- This piece ends the stroke of a diaphragm pump's rod softly, once at each end.
- It rides on the rod, 19.95 mm across, against the flat back of a plate hub 44 mm across.
- Datum: the floor of the seat in the housing where it lands. The seat is 45.5 mm across and 3 mm deep, with a 25 mm opening in the middle. At mid-stroke the plate's back is 22 mm from this floor.
- The rod should travel 18 mm each way from the middle before contact.
- Load: up to 9.8 kN, as often as 175 times a minute.
- It may give 1 mm at most; beyond that the pilot valve's pins become the stop.
- Damp, slightly oily air.
- 8,000 a year.

The thickness follows from the travel: 22 − 18 = 4 mm. A plain flat ring does the job, so I cut it from 4 mm nitrile sheet on a steel-rule die. Nitrile stands the oily air.

The difficulty is the 1 mm limit on give. The ring bears on the seat between 25 and 44 mm across, about 1,030 mm², so 9.8 kN presses it with 9.5 MPa. Soft rubber would spread too far. I choose 90 Shore A and an outside of 44 mm, only 0.75 mm short of the seat's wall all round. Under load the ring swells until it fills the seat, and then stiffens sharply. I estimate 0.7 mm of give, still to be tested.

The 19.5 mm bore is tighter than the rod, so the ring grips and stays against its plate.

The part in CadQuery (millimetres):

```python
"""Rod bumper."""

import cadquery as cq

ROD_D = 20
BUMPER_D = 44
BUMPER_T = 4

bore = ROD_D - 0.5
outside = BUMPER_D
thickness = BUMPER_T

result = cq.Workplane("XY").circle(outside / 2).circle(bore / 2).extrude(thickness)
```
